Two cast aluminium flanges in a robot's forearm are bolted face to face, and both have a recess 112 mm across (milled 0.02 mm large) and 5 mm deep, so something must line them up. Screws carry the load by friction and a dowel sets the angle; this part only centres, must never hold the faces apart, and must leave at least 90 mm free in the middle for a torch cable and motor leads. The joint is dry and closed, and 300 a year are needed.

With a recess on both sides, a loose ring can fill the two at once, and neither casting needs a spigot.

It is turned from 6061-T6 tube, so it expands with the castings. The outside is 111.96 mm, which leaves 0.06 mm in the 112.02 mm bores: close enough to centre, loose enough to go in by hand. The two recesses are 10 mm deep together and the ring is 9.8 mm long, so the flanges always meet first and the screws clamp face on face.

The bore is 104 mm. That leaves a wall of 4 mm, stiff enough to turn in soft jaws, and keeps well clear of the cable. All four corners have a 0.5 mm chamfer, so the ring starts easily in either recess and can go in either way round.

The model, in CadQuery:

```python
"""Centring ring."""

import cadquery as cq

LEAD_IN = 0.5
SPIGOT_D = 112
SPIGOT = 4

result = (
    cq.Workplane("XY")
    .circle(SPIGOT_D / 2 - 0.02)
    .circle(SPIGOT_D / 2 - 4)
    .extrude(2 * SPIGOT + 1.8)
    .faces("|Z")
    .edges()
    .chamfer(LEAD_IN)
)
```
